- Closes the front of a mobile robot's base, about 1 m wide.
- Datum: the robot's centre and the floor.
- Starts above a bumper, top at 112, whose outline is an 800 radius about the centre, 500 to each side, with 130 corners.
- Meets the side covers at x 365. Their outline there is 200 high within 305 of the middle, 248 high beyond 365, and 490 to each side at 112.
- The deck's rear edge rests on a bar, top at 197, that ends at x 380. A deck lid, 298 to each side, laps over the edge as far as that and comes off first.
- A safety scanner at x 708, with feet 96 across, looks out between 151 and 191.
- Fixings: M5 at x 379 on both sides, 122 up; M5 posts at x 668, ±325, tops at 135.
- Carries a stop button, 22.5 hole, at x 432, 436 left, and two lamps on each front corner, 14 across, at 188 and 214.
- Knocks, wiping, dust. 1,000 a year.

A metre-wide shell at 1,000 a year doesn't pay for an injection tool, and sheet metal would need many welds to follow this outline. I vacuum-form it from ABS, 3 mm thick on average. Forming adds over a third to the sheet's area, so the sheet starts at 4.5. ABS takes knocks and comes in the right colour.

Forming sets the shape: at least 3 degrees of draft on every wall, edges rounded to 16 and 20, and no undercuts. The sides start 10 inside the bumper, so the bumper is hit first. The lower edge is trimmed at 114, 2 above the bumper's top. At 112 there would be no gap, and any error in trimming could press on the bumper. The side covers reach 20 over the bumper's ends, so I ask their designer to trim them at 114 too; the edges then line up at the seam.

The scanner must look out freely, so the front is stepped. A shelf at 138 runs out over the bumper, and the wall above it stands 135 further back, behind the scanner. A 76 x 104 window lets the cover lift off over the scanner's feet.

Behind the wall the deck and two raised rails continue the side covers' outline, with a 1.5 seam. A router trims the edge and cuts the window. Screw, button and lamp holes are drilled in a jig.

The part in build123d (millimetres):

```python
"""Front cover."""

import math
from functools import cache
from typing import NamedTuple
from build123d import *

AHEAD, LEFT, UP = Vector(1, 0, 0), Vector(0, 1, 0), Vector(0, 0, 1)
BOTH = (1, -1)
CUT, KEEP = Mode.SUBTRACT, Mode.INTERSECT
CLEARANCE = {3: 3.4, 4: 4.5, 5: 5.5, 6: 6.6, 8: 9, 10: 11, 12: 13.5}  # ISO 273 medium
SUNK_HEAD = 2.24  # ISO 10642, times the thread
BASE_R, BASE_HALF, CORNER_R = 800, 500, 130
COVER_INSET, COVER_Z, WALL, DRAFT = 10, 112, 3, 3
BUMPER_GAP = 2  # from the bumper's top, at COVER_Z, to the trimmed edge
SHELF_Z = 138
DECK_Z = 200
RAIL_Z = 248
SHELF_EDGE_R, COVER_EDGE_R, NOSE_CORNER_R, COVE_R, COVE_Y = 16, 20, 90, 5, 473
FRONT_STEP = 135
RAIL_Y = 365
VALLEY_Y = 305
REAR_SEAM, FRONT_SEAM, SEAM = -310, 365, 1.5
FRONT_SCANNER_X = 708
FRONT_STOP_AT = (432, 436)
PANEL_HOLE = 22.5
FRONT_LENS_Z = (188, 214)
LAMP_D = 14
FRONT_LAMP_TURN = 55


def outline(*corners):
    """A closed sketch through corners (u, v) or (u, v, radius)."""
    with BuildSketch(mode=Mode.PRIVATE) as sketch:
        Polygon(*[corner[:2] for corner in corners], align=None)
        for radius in sorted({corner[2] for corner in corners if len(corner) > 2}):
            fillet([sketch.vertices().sort_by_distance((*c[:2], 0))[0] for c in corners if c[2:] == (radius,)], radius)
    return sketch.sketch


def mirrored(*half):
    """Corners of one half, followed by their mirror images about u = 0."""
    return [*half, *[(-corner[0], *corner[1:]) for corner in reversed(half)]]


def panel(u0, u1, v0, v1, radius=0):
    """A rectangle between limits, with round corners."""
    with BuildSketch(mode=Mode.PRIVATE) as sketch:
        with Locations(((u0 + u1) / 2, (v0 + v1) / 2)):
            if radius:
                RectangleRounded(abs(u1 - u0), abs(v1 - v0), radius)
            else:
                Rectangle(abs(u1 - u0), abs(v1 - v0))
    return sketch.sketch


def pad(width, height, radius=0, at=(0, 0)):
    """A rectangle about its middle."""
    return panel(at[0] - width / 2, at[0] + width / 2, at[1] - height / 2, at[1] + height / 2, radius)


def discs(d, *centres):
    with BuildSketch(mode=Mode.PRIVATE) as sketch:
        with Locations(*(centres or [(0, 0)])):
            Circle(d / 2)
    return sketch.sketch


def along_x(sketch, start, end, mode=Mode.ADD):
    """Extrudes a (y, z) sketch."""
    extrude(Plane.YZ.offset(min(start, end)) * sketch, abs(end - start), dir=AHEAD, mode=mode)


def along_z(sketch, start, end, mode=Mode.ADD):
    """Extrudes an (x, y) sketch."""
    extrude(Plane.XY.offset(min(start, end)) * sketch, abs(end - start), dir=UP, mode=mode)


def turned(*corners, mode=Mode.ADD):
    """Revolves (diameter, z) corners about Z."""
    revolve(Plane.XZ * outline(*[(corner[0] / 2, *corner[1:]) for corner in corners]), Axis.Z, mode=mode)


def polar(radius, angle, about=(0, 0)):
    return about[0] + radius * math.cos(math.radians(angle)), about[1] + radius * math.sin(math.radians(angle))


def facing(at, way, x_dir=None):
    """The place whose z axis points that way."""
    way = Vector(way)
    return Plane(origin=at, z_dir=way, x_dir=x_dir or (AHEAD if abs(way.X) < 1e-9 else UP.cross(way))).location


class Screws(NamedTuple):
    """A pattern of like screws: seats are where the heads bear, out is the way the heads point."""
    kind: str
    d: int
    length: int
    out: Vector
    seats: list

    def places(self):
        return [facing(seat, self.out) for seat in self.seats]

    def side(self, s):
        """The pattern as drawn (1), or mirrored to the right side (-1)."""
        return self._replace(out=Vector(self.out.X, s * self.out.Y, self.out.Z), seats=[(x, s * y, z) for x, y, z in self.seats])


def drilled(screws, *corners):
    with BuildPart(mode=Mode.PRIVATE) as cutter:
        turned((0, corners[0][1]), *corners)
    with Locations(*screws.places()):
        add(cutter.part, mode=CUT)


def clear(*patterns):
    """Clearance holes."""
    for screws in patterns:
        d, head, end = CLEARANCE[screws.d], SUNK_HEAD * screws.d, -screws.length
        mouth = [(head, 0), (d, (d - head) / 2)] if screws.kind == "Countersunk" else [(d, 0.5)]
        drilled(screws, *mouth, (d, end), (0, end))


def cover_y(z):
    """Half the covers' width at a height."""
    return BASE_HALF - COVER_INSET - (z - COVER_Z) * math.tan(math.radians(DRAFT))


def level(z, spots):
    return [(x, y, z) for x, y in spots]


def pairs(*spots):
    """Each (x, y) on the left and on the right."""
    return [(x, s * y) for x, y in spots for s in BOTH]


HEM_Z = 122
HEM_LUG_X = -535
SIDE_COVER_SCREWS, APRON_SCREWS, NOSE_SCREWS = [
    Screws("Button", 5, 10, LEFT, [(x, cover_y(HEM_Z - 4.5), HEM_Z) for x in row])
    for row in ((REAR_SEAM + 14, FRONT_SEAM - 14), (REAR_SEAM - 14, HEM_LUG_X), (FRONT_SEAM + 14,))]
SHELF_POSTS = pairs((668, 325))
SHELF_SCREWS = Screws("Button", 5, 10, UP, level(SHELF_Z, SHELF_POSTS))
SKIN_Z = 90


def plan(inset, corner=CORNER_R, back=0):
    """The base from above: the turning circle, moved back along x, between the two sides."""
    with BuildSketch(mode=Mode.PRIVATE) as sketch:
        with Locations((-back, 0)):
            Circle(BASE_R - inset)
        Rectangle(4 * BASE_R, 2 * (BASE_HALF - inset), mode=KEEP)
        fillet([v for v in sketch.vertices() if abs(v.Y) > 1], corner - inset)
    return sketch.sketch


def drafted_plan(w, top, corner=CORNER_R, back=0):
    extrude(Plane.XY.offset(SKIN_Z) * plan(BASE_HALF - cover_y(SKIN_Z) + w, corner, back), top - SKIN_Z, taper=DRAFT)


def top_rim(part):
    """The edges where a skin's top meets its walls."""
    edges = [edge for face in part.faces() if abs(face.normal_at().X) < 1e-6 and face.normal_at().Z > 0.2 for edge in face.edges()]
    return [edge for edge in edges if sum(edge.is_same(other) for other in edges) == 1]


@cache
def shelf_skin(w):
    with BuildPart(mode=Mode.PRIVATE) as skin:
        drafted_plan(w, SHELF_Z - w)
        fillet(top_rim(skin), SHELF_EDGE_R - w)
    return skin.part


@cache
def deck_skin(w):
    """Two raised rails, with the deck sunk between them."""
    with BuildPart(mode=Mode.PRIVATE) as skin:
        drafted_plan(w, RAIL_Z + 10, NOSE_CORNER_R + COVER_INSET, FRONT_STEP)
        section = mirrored((520, 0), (520, RAIL_Z - w), (RAIL_Y + 0.35 * w, RAIL_Z - w, 30 - w), (VALLEY_Y + 0.35 * w, DECK_Z - w, 12 + w))
        along_x(outline(*section), -1000, 1000, KEEP)
        fillet(top_rim(skin), COVER_EDGE_R - w)
    return skin.part


def cove(w, back):
    """The blend between a shelf and the wall behind it; it runs out toward the sides."""
    z = SHELF_Z - w
    with BuildPart(mode=Mode.PRIVATE) as blend:
        drafted_plan(w + 0.1, DECK_Z, NOSE_CORNER_R + COVER_INSET, back)
        along_z(pad(2000, 1200), SKIN_Z, z - 0.1)
        fillet(blend.faces().filter_by(Plane.XY).sort_by(Axis.Z)[1].inner_wires()[0].edges(), COVE_R + w)
        along_x(outline(*mirrored((COVE_Y - w / 2, z - 1), (COVE_Y - w / 2 - 36, z + 9))), FRONT_SEAM, BASE_R - back + 5, KEEP)
        along_z(plan(25), 0, DECK_Z, KEEP)
    return blend.part


@cache
def nose_skin(w):
    with BuildPart(mode=Mode.PRIVATE) as skin:
        add(deck_skin(w))
        add(shelf_skin(w))
        add(cove(w, FRONT_STEP))
        along_z(panel(FRONT_SEAM - 30 - w, 900, -600, 600), 0, 500, KEEP)
    return skin.part


def shell(skin, x, y, z, outer=0, inner=WALL):
    """The sheet between two skins, trimmed to limits."""
    add(skin(outer))
    along_z(panel(*x, *y), *z, KEEP)
    add(skin(inner), mode=CUT)


def corner_place(z, turn, corner, back):
    """A place on the covers' front left corner, its z axis pointing out."""
    centre = (math.sqrt((BASE_R - corner) ** 2 - (BASE_HALF - corner) ** 2) - back, BASE_HALF - corner)
    return Vector(*polar(cover_y(z) - centre[1], turn, centre), z), Vector(*polar(1, turn), 0)


def front_lamp_place(z, s):
    at, out = corner_place(z, FRONT_LAMP_TURN, NOSE_CORNER_R + COVER_INSET, FRONT_STEP)
    return facing((at.X, s * at.Y, z), (out.X, s * out.Y, math.tan(math.radians(DRAFT))))


FRONT_SCANNER_WINDOW = pad(76, 104, 14, (FRONT_SCANNER_X, 0))

with BuildPart() as part:
    shell(nose_skin, (FRONT_SEAM + SEAM, 900), (-600, 600), (COVER_Z + BUMPER_GAP, 500))
    along_z(FRONT_SCANNER_WINDOW, COVER_Z, DECK_Z, CUT)
    along_z(discs(PANEL_HOLE, FRONT_STOP_AT), RAIL_Z - 10, RAIL_Z + 1, CUT)
    with Locations(*[front_lamp_place(z, s) for z in FRONT_LENS_Z for s in BOTH]):
        Cylinder(LAMP_D / 2, 12, mode=CUT)
    clear(NOSE_SCREWS, NOSE_SCREWS.side(-1), SHELF_SCREWS)

result = part.part
```
